Inside a robot arm's largest joints, this part joins the motor to the reducer and holds the rotor shaft's rear bearing. z is from the reducer's flange face.

- Reducer: eight M5 of class 12.9 on a 132 mm circle, the first 22.5° from x; its 115 mm body reaches z = 32.5.
- Stator: 115 mm across, bonded in from z = 41 to 66; windings stand out 6.5 mm. Its leads, 7 mm together, leave at 47.3 mm radius, 38° from x.
- Bearing: 65 x 85 x 10, from z = 73.5. The reducer locates the shaft, so the outer ring must float endways.
- A brake disc turns from z = 86.
- On the end face: three M3 at 50 mm radius (60°, 190°, 300°); two M2.5 at x = 44, y = ±11.
- Housing: 143 mm bore at the flange, then a rib bored 119.05 mm from z = 3 to 11, through which the part is put in; 140 mm beyond.
- Torque: 5 N m from the motor. Whatever is clamped between reducer and housing also passes on the joint's own torque, up to 620 N m when the arm's load makes the brake slip (4 N m through 100 to 1 at 65%). Motor heat must reach the housing.
- 40 a year.

Motor and bearing must run true to the reducer. Reducer body and stator are both 115 mm across, so one bore of 115.06 mm takes both, and the bearing seat is cut in the same chucking. Turning from 6061 does this, and the metal carries the stator's heat to the housing.

The housing leaves 119 mm outside, hence a wall of about 2 mm. Five newton metres put next to no stress in it. At the bottom, a 3 mm flange, 142 mm across, is clamped between reducer and housing by the reducer's own screws. Its faces pass on the joint's 620 N m by friction: at 0.15 and 66 mm radius that takes 7.8 kN from each of the eight screws, half the load at which an M5 of class 12.9 yields.

The stator stops on a small shoulder at z = 66. Beyond it the bore narrows only to 113 mm, which leaves room for the windings.

The end wall is 11.5 mm thick, enough for the bearing and for blind M3 threads. The bearing seat, 85.03 mm, lets the ring slide, and a 1 mm lip stands 0.5 mm clear of it. The can ends at z = 85, 1 mm short of the brake disc.

CAD program (build123d, mm):

```python
"""Large motor can. Here z = 0 is on the axis of the housing's side branch, and the reducer's flange face lies at z = -60. The reducer's input locates the rotor shaft. The bearing's outer ring slides in an H7 seat, clear of the lip, and finds its own place as the joint is screwed together;
only then does a slow retaining compound set, which keeps the steel ring from creeping in the aluminium."""

import math
from types import SimpleNamespace as Sizes
from build123d import *

BOARD_T = 1.6
ARM_AMPS = 13
UPPER_PLANE = 176
SEAM = 3
BEARING_FLOAT = 0.5
DOWEL_FIT = Sizes(tight=0.02, lead_in=0.3, play=0.2)  # an output flange's dowels: tight in the flange, with play in the reducer
LEAD_ANGLE = 38
BOARD_POSTS = (60, 190, 300)
HUB_FLOOR = 2.5
HEAT_PAD = (1.5, 1.2)
FACED = 0.4
TIE_BRIDGE = Sizes(t=3, wide=4, spacer=15)


def joint_size(**given):
    """One size of arm joint. z runs from the output to the lid, from the branch's axis; the branch points along x."""
    s = Sizes(**given)
    g, m = s.gear, s.motor
    s.mouth, s.socket, s.band_d = g.od + 1, s.branch_d - 10, s.branch_d + 0.6
    s.seat = -s.out + g.flange + g.m + 2
    s.rib, s.rib_top = s.seat + 3, s.seat + 3 + g.screw - g.flange - 3
    s.face, s.inlet = s.seat - g.out_z, s.seat + g.in_z
    s.spigot, s.dowel_seat = -s.out - SEAM - (s.face - s.web), g.m - DOWEL_FIT.tight
    s.stack = s.inlet + 1.5
    s.star = s.inlet + s.shaft_screw - 6 - HUB_FLOOR
    s.can_top, s.can_r = s.star - 1, g.body / 2 + 2
    s.bearing_z = s.can_top - 1.5 - s.bearing[2]
    s.tube_d, s.liner_d, s.hub_r = s.steady[0], s.steady[0] - 0.05, math.ceil((g.in_pcd + g.in_m) / 2 + 1)
    s.ring_r = math.ceil(max(g.in_pcd / 2 + g.in_m + 4, s.bearing[1] / 2 - 7.5))
    s.carrier = s.carrier_plate - 2 * FACED
    s.board_z, s.post_r = s.can_top + s.carrier + HEAT_PAD[1], min(s.can_r - 4, s.board_r - 6)
    s.ring_top, s.hub_top = s.board_z - 1.5, s.board_z - 3.9
    s.plug_r, s.pad_r = s.ring_r + 3.5, s.post_r - s.pad_in  # whatever pierces the board lies between the encoder rings and the carrier
    s.lead_r = (s.bearing[1] + m.lead) / 2 + 1.3
    s.pin_r, s.tie_r, s.tie_z = s.ring_r + 4, round(0.53 * s.plug_r), s.board_z + BOARD_T + TIE_BRIDGE.spacer + TIE_BRIDGE.t
    return s


LARGE = joint_size(name="Large", r=74.5, out=78, branch=UPPER_PLANE - 78 - SEAM, branch_d=142, lid_z=69, lid_screws=6, m=4, screws=10, band=11,
                   web=9, shaft_screw=55, bearing=(65, 85, 10), steady=(30, 37, 4), board_r=56, carrier_plate=12, board_screws=(20, 40), pad_in=8, dowel=12,
                   rated=279, peak=330, speed=120, amps=ARM_AMPS, brake_spring=460, encoder=("iC-MU200", 18.4), pins={"bore": 6, "branch": 6},
                   gear=Sizes(size=32, torques=(281, 433, 841), od=142, flange=11, pcd=132, n=8, m=5, screw=22, body=115, depth=32.5, out_z=25, in_z=39.5, bore=36, shaft=44,
                              out_d=97, out_pcd=72, out_screw=16, in_d=54, in_pcd=45, in_m=4, grams=(3060, 900, 400)),
                   motor=Sizes(od=115, stack=25, coil=6.5, gap_d=87, bore=72, lead=7, torque=4.3, amps=17, awg=12, pad=2.8, grams=(921, 367)))
PITCHES = {2.5: 0.45, 3: 0.5, 4: 0.7, 5: 0.8, 6: 1, 8: 1.25, 10: 1.5, 16: 2}
CLEAR = {2.5: 2.9, 3: 3.4, 4: 4.5, 5: 5.5, 6: 6.6, 8: 9}
HERE = [Location()]
CUT = Mode.SUBTRACT


def point(place, x=0, y=0, z=0):
    return (place * Pos(x, y, z)).position


def way(place, x=0, y=0, z=1):
    return (point(place, x, y, z) - place.position).normalized()


def on(place, places):
    return [place * p for p in places]


def lifted(places, height):
    return [p * Pos(0, 0, height) for p in places]


def grid(xs, ys, z=0):
    return [Pos(x, y, z) for x in xs for y in ys]


def both(size):
    return (-size, size)


def bolt_circle(count, pcd, z=0, start=None):
    first = 180 / count if start is None else start
    return [Rot(0, 0, first + k * 360 / count) * Pos(pcd / 2, 0, z) for k in range(count)]


def polar(r, angle, z=0):
    return Rot(0, 0, angle) * Pos(r, 0, z)


def outline(points, plane=Plane.XY, corner=0):
    with BuildSketch(plane, mode=Mode.PRIVATE) as sketch:
        area = sum(a[0] * b[1] - b[0] * a[1] for a, b in zip(points, [*points[1:], points[0]]))
        Polygon(*(points if area > 0 else points[::-1]), align=None)
        if corner:
            fillet(sketch.vertices(), corner)
    return sketch.sketch


def spun(points, mode=Mode.ADD, place=Location()):
    """A half section of (radius, z) points, revolved about the z of place."""
    revolve(outline(points, Plane(place * Rot(90, 0, 0))), Axis(place.position, way(place)), mode=mode)


def rod(d, z0, z1, places=HERE, mode=Mode.ADD):
    with Locations(*lifted(places, (z0 + z1) / 2)):
        Cylinder(d / 2, abs(z1 - z0), mode=mode)


def bore(d, z0, z1, places=HERE):
    rod(d, z0, z1, places, CUT)


def tapped(m, depth, places):
    """Blind threads, drilled three pitches deeper."""
    bore(m, -depth, 0, places)
    bore(m - PITCHES[m], -depth - 3 * PITCHES[m], -depth, places)


def board_posts(s, z):
    return [polar(s.post_r, a, z) for a in BOARD_POSTS]


def brake_place(s):
    """On the motor can, under the brake's pin."""
    return Pos(s.pin_r, 0, s.can_top)


GUIDE_SCREWS = grid([5], both(11))


def lead_place(s):
    return Rot(0, 0, LEAD_ANGLE) * Pos(s.lead_r, 0, 0)


s = LARGE

g, m, seat = s.gear, s.motor, s.bearing[1] / 2 + 0.015
step, top = s.seat + g.depth + 0.5, s.bearing_z + s.bearing[2] + BEARING_FLOAT
mouth = [(m.od / 2 + 0.03, step + 0.5), (m.od / 2 + 0.53, step), (g.body / 2 + 0.03, step)] if m.od < g.body else []
with BuildPart() as can:
    spun([(g.body / 2 + 0.4, s.seat), (g.od / 2, s.seat), (g.od / 2, s.rib), (s.can_r, s.rib), (s.can_r, s.can_top - 0.6), (s.can_r - 0.6, s.can_top),
          (seat - 1.5, s.can_top), (seat - 1.5, top), (seat, top), (seat, s.bearing_z + 0.4), (seat + 0.4, s.bearing_z),
          (m.od / 2 - 1, s.bearing_z), (m.od / 2 - 1, s.stack + m.stack), (m.od / 2 + 0.03, s.stack + m.stack), *mouth, (g.body / 2 + 0.03, s.seat + 0.4)])
    bore(CLEAR[g.m], s.seat, s.rib, bolt_circle(g.n, g.pcd))
    bore(m.lead + 0.2, s.bearing_z, s.can_top, [lead_place(s)])
    tapped(3, s.board_screws[1] + s.can_top - s.tie_z + 0.8, board_posts(s, s.can_top))
    tapped(2.5, 5.8, on(brake_place(s), GUIDE_SCREWS))

result = can.part
```
